- 800 a year; one shape must serve all four corners of a robot's wheel suspension.
- It closes the lower end of a vertical 12 mm guide post and carries a rubber buffer, 24 outside diameter, that stops the wheel's drop.
- Datum: post axis, at the underside of the robot's 4 mm bottom plate; y points away from the wheel axle.
- The post ends level with that underside and has an M6 thread. It hangs in an opening whose edge is at y = 23.
- The plate has M6 threads at (±11, 33).
- The tyre's inner face runs at x = 20, or x = −20 on the other hand, up to y = 13.
- A castor plate begins at y = 44; a bearing housing ends at y = −27. Castor forks turn 12 mm below the plate.
- Load: 45 N down with the wheel hanging, 135 N in a jolt.
- The post's exact position varies by a few tenths. Wet floors.

This is a short cantilever: the post hangs 33 mm from the screws. A flat laser-cut plate of 4 mm S235 is enough. Across the two screw holes about 23 mm of width remains, so the jolt gives 135 × 33 / 62 = 72 MPa.

The outline tapers. At the screws it is up to 37 mm wide, to hold two M6 screws 22 mm apart. Beside the tyre it narrows and keeps 3.6 mm clear; a parallel plate of 37 mm would leave only 1.5 mm. The narrow end is 28 mm wide and runs 14 mm past the post, so the whole buffer rests on steel. The shape is symmetrical and fits either hand.

All three holes are 6.6 mm for M6. The foot can thus shift to where the bearings have put the post before anything is tightened. With a 6 mm screw head it reaches 10 mm down, above the castor forks. Tumbling removes the burrs, and zinc protects it from mop water.

The model, in CadQuery:

```python
"""Post foot. It carries the buffer and the post's lower end.

z = 0 is the foot's underside, 4 mm below the brief's datum; its top lies against the bottom plate.
"""

import cadquery as cq

PLATE_T = 4
POST_FOOT = ((14, -14), (19, 41))
POST_FOOT_HOLES = [(-11, 33), (11, 33)]
CLEAR = {3: 3.4, 4: 4.5, 5: 5.5, 6: 6.6, 8: 9}


result = (
    cq.Workplane("XY")
    .polyline([*POST_FOOT, *((-x, y) for x, y in POST_FOOT[::-1])])
    .close()
    .extrude(PLATE_T)
    .edges("|Z")
    .fillet(5)
    .faces(">Z")
    .workplane(origin=(0, 0, PLATE_T))
    .pushPoints([(0, 0), *POST_FOOT_HOLES])
    .hole(CLEAR[6])
)
```
